Brackets outside the girders of a rail cart hold up its skirt. Four of them also serve as lifting points for the empty cart, 5.9 t.

Datum: outer face of the girder's wall at the underside of the deck; x outward, y up.
- The girder's bottom flange has its upper face at y = -553 and reaches out to x = 25.
- The skirt is a channel that fills x = 40 to 115, from y = 0 to -150. Its lower flange needs support.
- Shackle pins up to 35 mm.
- Count on two of the four points: 29 kN upward each. The sling leans out by up to 40° to pass the skirt, so it pulls with 38 kN.
- 240 a year.

The bracket stands upright across the girder, so the sling pulls in its own plane. It runs the full 553 mm down the wall and lands on the bottom flange with a 15 mm toe. From there it widens to 115 mm at y = -320 and runs straight up to the skirt, with a step cut for the channel.

The 36 mm hole lies 70 mm out and 280 mm down, with 112 mm of plate between it and the skirt's flange. At 15 mm thickness, 38 kN on a 35 mm pin gives 72 MPa of bearing pressure. The free strip beside the hole, toward the outer edge, is 27 mm wide, and 38 kN over two such strips gives 47 MPa.

The hole lies so far out and down to let the shackle pass the skirt. A shackle with a 35 mm pin is about 32 mm thick, so its line of pull needs at least 16 mm. At 40° the line runs 49 mm clear of the skirt's lower outer edge, and 16 mm are left down to a lean of 26°. From a hole 45 mm out and 238 mm down, it would run only 3 mm clear at 40°. The outer edge is upright beside the hole because a straight slope from the skirt to the toe would cut 5 mm into it.

S235 welds to the girder without preparation. Laser cutting makes outline and hole together.

The model, in OpenSCAD:

```openscad
// Lifting gusset.

$fn = 96;

GAUGE = 1435;  // standard gauge, 24 kg/m rail
SIDE_PLAY = 15;
FLANGE_H = 20;
FLANGE_T = 20;
WHEEL_W = 110;
DECK_W = 2000;
DECK_H = 680;
DECK_T = 12;
RAIL_Z = FLANGE_H;
GIRDER_X = (GAUGE - SIDE_PLAY) / 2 - FLANGE_T + WHEEL_W / 2;
DECK_Z = RAIL_Z + DECK_H;
UNDER_Z = DECK_Z - DECK_T;
DECK_LIP = 10;  // the deck stands proud of skirts and end plates
GIRDER_W = 260;
SOLE_T = 15;
DEEP_Z = RAIL_Z + 100;
WEB_X = GIRDER_X + GIRDER_W / 2;
SKIRT_H = 150;
SKIRT_W = 75;
SKIRT_X = DECK_W / 2 - DECK_LIP;
GUSSET_TOE = 15;
LIFT_T = 15;
LIFT_HOLE = 36;
LIFT_HOLE_X = 945;
LIFT_HOLE_Z = RAIL_Z + 388;  // the shackle passes the skirt
LIFT_EDGE = 320;  // the outer edge is upright down to here, to leave plate beside the hole
eps = 0.01;

// From the web outward, and from the deck down: it passes behind the skirt and
// carries its lower flange. Below the depth edge it slopes to the toe.
module gusset_profile(foot_z, edge) {
    reach = SKIRT_X - WEB_X;
    toe = SKIRT_X - SKIRT_W - WEB_X;
    foot = foot_z + SOLE_T - UNDER_Z;
    polygon([
        [0, 0], [0, foot], [GUSSET_TOE, foot], [reach, -edge],
        [reach, -SKIRT_H], [toe, -SKIRT_H], [toe, 0]
    ]);
}

module gusset() {
    difference() {
        linear_extrude(LIFT_T)
            gusset_profile(DEEP_Z, LIFT_EDGE);
        translate([LIFT_HOLE_X - WEB_X, LIFT_HOLE_Z - UNDER_Z, -eps])
            cylinder(d = LIFT_HOLE, h = LIFT_T + 2 * eps);
    }
}

gusset();
```
